Each rear wheel of a tow tractor turns on two 6205 ball bearings, and this fixed part carries it; 500 a year. Measured outward from the wheel's middle plane, an inner beam stands from -53.5 to -43.5 mm with a 25 mm hole, and an outer guard plate from 49.5 to 57.5 mm with a 36 mm hole. The bearings' middles lie at -27.5 and 26.5 mm. Sleeves of 32 mm outside diameter fill the spaces from the beam to 49.5 mm, and the whole row must be clamped. The wheel brings up to 6 kN on a bump. A fitter, who can also reach behind the beam, must be able to change it without spreading the plates, and nothing may stand out more than 4 mm past the guard.

Carrying the wheel at both ends keeps the bending low, so the axle can have the bearings' own 25 mm. With 3 kN at each bearing, the lever from guard to bearing is 27 mm: 81 N m, or 53 MPa. Bar of 42CrMo4 leaves a large reserve for side blows.

The outer end is a head of just under 36 mm. It fills the guard's hole, and its shoulder at 49.5 mm presses on the row of sleeves and bearing rings. The slimmer journal passes through that same hole, so the axle draws out sideways and the wheel drops free.

Inside the beam a thread M20 x 1.5 takes a lock nut that clamps the row, with a relief groove behind the thread. Two 6.2 mm holes in the head take a pin spanner to hold the axle while the nut is tightened. They need no projecting hexagon, so the head stands only 2 mm out. It is turned from bar and zinc-plated.

CAD program (CadQuery, mm):

```python
"""Rear axle. Carried at both ends, in wheel guard and beam, and drawn up by a lock nut M20 x 1.5 while a pin spanner holds it."""

import cadquery as cq

SIDES = (-1, 1)
AXLE = [(0, -84), (8.8, -84), (10, -82.8), (10, -52.5), (12, -52.5), (12.49, -52), (12.49, 49.5), (17.4, 49.5), (17.98, 50.1), (17.98, 59), (17.4, 59.5), (0, 59.5)]
AXLE_RELIEF = (17.6, -56.5, -52.5)


def drilled(body, d, depth, places):
    """A blind hole that ends in the drill's point."""
    for p in places:
        drill = (
            cq.Workplane("XZ", origin=p)
            .polyline([(0, 0), (d / 2, 0), (d / 2, -depth), (0, -depth - 0.3 * d)])
            .close()
            .revolve(360, (0, 0, 0), (0, 1, 0))
        )
        body = body.cut(drill)
    return body


def turned(section):
    return cq.Workplane("XZ").polyline(section).close().revolve(360, (0, 0, 0), (0, 1, 0))


def ring(inner, outer, z0, z1):
    return cq.Workplane("XY", origin=(0, 0, z0)).circle(outer / 2).circle(inner / 2).extrude(z1 - z0)


AXLE_KEY_HOLES = [(s * 10, 0, AXLE[-1][1]) for s in SIDES]

part = turned(AXLE).cut(ring(AXLE_RELIEF[0], 30, *AXLE_RELIEF[1:]))
result = drilled(part, 6.2, 6, AXLE_KEY_HOLES)
```
